Two wheel motors on one side of a vehicle share a pump. This part connects them and holds a cartridge that halves the flow. Datum: x along the hull from the mounting pad's centre, y up from axle height, z inward from the pad.

- Pad: y = −75 to 10, M10 threads at x = ±45, y = −50. Above it is a hatch opening, for access.
- Each motor has ports at y = ±25, z = 20.95, one towards each end of the hull. One motor is turned half round to face the other, so its ports change places: its two hoses must cross, or the wheels turn against each other. The pump's hoses come from inboard. All fittings are M27×2, ISO 6149.
- Cartridge: thread 1 5/16-12 UN; outlets 24.6 and 81.8 deep, inlet 53.2; lands of 28.6, 27 and 25.4 diameter, starting 36.5, 64 and 92 deep.
- An M10×1 pressure sensor on each outlet.
- 25 MPa; 105 l/min either way.
- 80 a year.

Dimensions in mm.

Eighty blocks a year do not repay a casting pattern, so I saw S355 flat bar, mill and port it on four sides, bore the stepped cavity on a lathe, and zinc plate it.

The cartridge stands upright, with its hexagon and both sensors on top, in reach of the hatch. The top lies at y = 106.8, which puts the deep outlet at y = 25, on the line of the motor ports. The other outlet comes out at y = 82.2, and its hose must bend. The undivided line crosses at y = −25. At the motor that is turned half round, the divided line's hose goes to y = −25 and the undivided line's to y = 25, so both of these bend too.

The block is 140 × 166.8 × 70 mm. Galleries of 16 mm carry 105 l/min at 8.7 m/s; those of 14 mm carry half of it at 5.7 m/s. Behind the cavity's 31.2 mm bore stands 9.4 mm of wall. That is thick for such a bore, so the stress peaks at the bore, at about 25 × (25² + 15.6²) / (25² − 15.6²) = 57 MPa, far below the yield of S355.

The sensor drillings at x = ±40 pass clear of the side ports' threads, which end at 48. Two M10 screws pass right through, below the hatch opening.

The part in OpenSCAD (millimetres):

```openscad
/* Manifold. x along the hull, y up, z from the wall inward. The divider's inlet and its two outlets lie on three steps of the cavity, with a sealed land
below each, so each motor gets half of the oil whichever way it flows. The other line is common to both. */

$fn = 96;
eps = 0.01;

HULL = 6.35;
BULK = 12.7;
CLEAR = 11; // M10
PORT_X = 520;
PORT_Z = 25;
PORT_M = 27;
PORT_THREAD = 22;
PORT_CORE = 27;
// the O-ring's seat in each port, ISO 6149-1
CONE_OVER = 2.4;
CONE_DEPTH = 3.1;
CONE_ANGLE = 15;
HULL_X = 560;
INNER_X = HULL_X - HULL;
MANIFOLD_L = 140;
MANIFOLD_T = 70;
MANIFOLD_BOLTS = 45;
SENSOR_Y = 40;
CAVITY_Z = 25;
CAVITY_M = 33.34;
CAVITY_THREAD = 17.5;
// depths of outlet, inlet and outlet; each land's size and start
CAVITY_PORTS = [24.6, 53.2, 81.8];
CAVITY_LANDS = [[28.6, 36.5], [27, 64], [25.4, 92]];
CAVITY_L = 104;
MANIFOLD_FOOT = -60;
MANIFOLD_TOP = PORT_Z + CAVITY_PORTS[2];

// The inside of an ISO 6149 port: its thread, then the O-ring's cone.
function port_bore(d, floor, mouth) =
    let (step = CONE_OVER / 2 - CONE_DEPTH * tan(CONE_ANGLE))
    [[d / 2, floor], [d / 2, mouth - CONE_DEPTH - step],
     [d / 2 + step, mouth - CONE_DEPTH], [(d + CONE_OVER) / 2, mouth]];

CAVITY_CORE = 31.2;
CAVITY_MOUTH = [[CAVITY_M / 2, -3.55], [16.9, -3.3], [17.8, 0]];
CAVITY_STEPS = [
    [CAVITY_LANDS[2][0] / 2, -CAVITY_L],
    for (i = [2:-1:0])
        let (d = CAVITY_LANDS[i][0], z = CAVITY_LANDS[i][1],
             wider = i > 0 ? CAVITY_LANDS[i - 1][0] : CAVITY_CORE)
        each [[d / 2, -z], [wider / 2, 2.5 - z]]
];

MANIFOLD_LINE = INNER_X - BULK - PORT_X;
MANIFOLD_SCREWS = [for (side = [1, -1]) [side * MANIFOLD_BOLTS, -50]];
HIGH_OUTLET = MANIFOLD_TOP - CAVITY_PORTS[0];
INLET = MANIFOLD_TOP - CAVITY_PORTS[1];
LOW_OUTLET = MANIFOLD_TOP - CAVITY_PORTS[2];

// Rotations that face a hole's mouth up, inward, or to either end.
UP = [-90, 0, 0];
INWARD = [0, 0, 0];
RIGHT = [0, 90, 0];
LEFT = [0, -90, 0];

// mouth, facing, drill size, drill depth
MANIFOLD_PORTS = [
    [[0, INLET, MANIFOLD_T], INWARD, 16, MANIFOLD_T - CAVITY_Z],
    [[MANIFOLD_L / 2, LOW_OUTLET, MANIFOLD_LINE], RIGHT, 14, MANIFOLD_L / 2],
    [[-MANIFOLD_L / 2, HIGH_OUTLET, MANIFOLD_LINE], LEFT, 14, MANIFOLD_L / 2],
    [[0, -PORT_Z, MANIFOLD_T], INWARD, 16, MANIFOLD_T - MANIFOLD_LINE + 4],
    // these two drills meet in the middle
    [[MANIFOLD_L / 2, -PORT_Z, MANIFOLD_LINE], RIGHT, 14, MANIFOLD_L / 2 + eps],
    [[-MANIFOLD_L / 2, -PORT_Z, MANIFOLD_LINE], LEFT, 14, MANIFOLD_L / 2 + eps]
];
SENSOR_PORTS = [
    [[SENSOR_Y, MANIFOLD_TOP, MANIFOLD_LINE], MANIFOLD_TOP - LOW_OUTLET],
    [[-SENSOR_Y, MANIFOLD_TOP, MANIFOLD_LINE], MANIFOLD_TOP - HIGH_OUTLET]
];

// A turned hollow whose outline has its mouth at height 0.
module socket_hole(mouth, facing, wall) {
    translate(mouth) rotate(facing)
        rotate_extrude()
            polygon(concat([[0, wall[0][1]]], wall,
                           [[wall[len(wall) - 1][0], eps], [0, eps]]));
}

// A drilled hole that ends in the drill's point.
module blind(mouth, facing, d, depth) {
    socket_hole(mouth, facing, [[0, -depth - 0.3 * d], [d / 2, -depth], [d / 2, 0]]);
}

top = [0, MANIFOLD_TOP, CAVITY_Z];

difference() {
    translate([-MANIFOLD_L / 2, MANIFOLD_FOOT, 0])
        cube([MANIFOLD_L, MANIFOLD_TOP - MANIFOLD_FOOT, MANIFOLD_T]);

    socket_hole(top, UP, concat(
        CAVITY_STEPS,
        [[CAVITY_CORE / 2, -CAVITY_THREAD], [CAVITY_M / 2, -CAVITY_THREAD]],
        CAVITY_MOUTH));
    blind(top, UP, 24, CAVITY_L + 1);

    for (port = MANIFOLD_PORTS) {
        socket_hole(port[0], port[1], port_bore(PORT_M, -PORT_THREAD, 0));
        blind(port[0], port[1], PORT_M - 2, PORT_CORE);
        blind(port[0], port[1], port[2], port[3]);
    }

    for (port = SENSOR_PORTS) {
        translate(port[0]) rotate(UP)
            translate([0, 0, -10]) cylinder(d = 10, h = 10 + eps);
        blind(port[0], UP, 9, port[1]);
    }

    for (spot = MANIFOLD_SCREWS)
        translate([spot[0], spot[1], -eps])
            cylinder(d = CLEAR, h = MANIFOLD_T + 2 * eps);
}
```
